The pin lets a two-wheeled bogie swing on a rover's leg. It is fixed in the bogie's hub and turns with it in two ball bearings. Datum: the hub's face, z = 0, toward the bearings.

- Hub: aluminium, with an 8.00 mm reamed bore. A tube crosses the bore 9.9 mm behind the face and must not be touched.
- Inner rings of the two bearings: 8 mm bore, 10.6 mm outside, 5 mm wide. With a 12.6 mm spacer between them they fill z = 1 to 23.6.
- The bearings' flanges turn relative to the hub and must clear its face.
- A 1.6 mm washer and an M6 locknut 7 mm high close the stack and must clamp the rings.
- Worst bending, at the first bearing: 6.9 N m. The swing is slow, ±30°.
- Dusty indoor air. Make four a year.

At 8 mm diameter, 6.9 N m on 50.3 mm³ gives 137 MPa, which 303 stainless carries. It also turns cleanly and needs no plating indoors, so the pin is turned and threaded from bar in one piece.

The hub end is 8.04 mm across, a 0.04 mm press fit, and 9 mm long, which stops 0.9 mm short of the tube. Next comes a collar 1 mm thick. At 10.4 mm across it touches the inner ring alone and holds the bearing's flange off the hub.

The 8 mm journal ends at z = 23.1, 0.5 mm inside the last ring. The washer therefore lands on the ring and not on the pin, and the nut clamps the whole stack. A 4.6 mm relief gives the threading tool its run-out. The M6 thread ends at z = 34.1, about 2 mm past the locknut.

The model, in CadQuery:

```python
"""Bogie pin."""

import cadquery as cq

LEAD_IN = 0.4
PIVOT_BEARING, PIVOT_FLANGE = (8, 16, 5), (18, 1.1)  # F688-2Z
PIVOT_PROUD = 0.4  # the inboard bearing is pressed home against the spacer, and its flange stays this far off: the nut never loads the balls
KNUCKLE_T = 20
PIN_COLLAR, PIN_PRESS_L, PIN_THREAD_L = 1, 9, 11
PIN_GRIP = KNUCKLE_T + 2 * PIVOT_FLANGE[1] + PIVOT_PROUD

PIN_SHOULDER = PIN_COLLAR + PIN_GRIP - 0.5
PIN_RELIEF = (4.6, 2)

# pressed 0.04 tight into the bogie hub; M6 at the far end
pin = (
    cq.Workplane("XY", origin=(0, 0, -PIN_PRESS_L))
    .circle((PIVOT_BEARING[0] + 0.04) / 2)
    .extrude(PIN_PRESS_L)
    .faces("<Z").edges().chamfer(LEAD_IN)
    .faces(">Z").workplane()
    .circle(10.4 / 2)
    .extrude(PIN_COLLAR)
    .faces(">Z").workplane()
    .circle(PIVOT_BEARING[0] / 2)
    .extrude(PIN_SHOULDER - PIN_COLLAR)
    .faces(">Z").edges().chamfer(LEAD_IN)
    .faces(">Z").workplane()
    .circle(PIN_RELIEF[0] / 2)
    .extrude(PIN_RELIEF[1])
    .faces(">Z").workplane()
    .circle(6 / 2)
    .extrude(PIN_THREAD_L - PIN_RELIEF[1])
    .faces(">Z").edges().chamfer(0.7)
)

result = pin
```
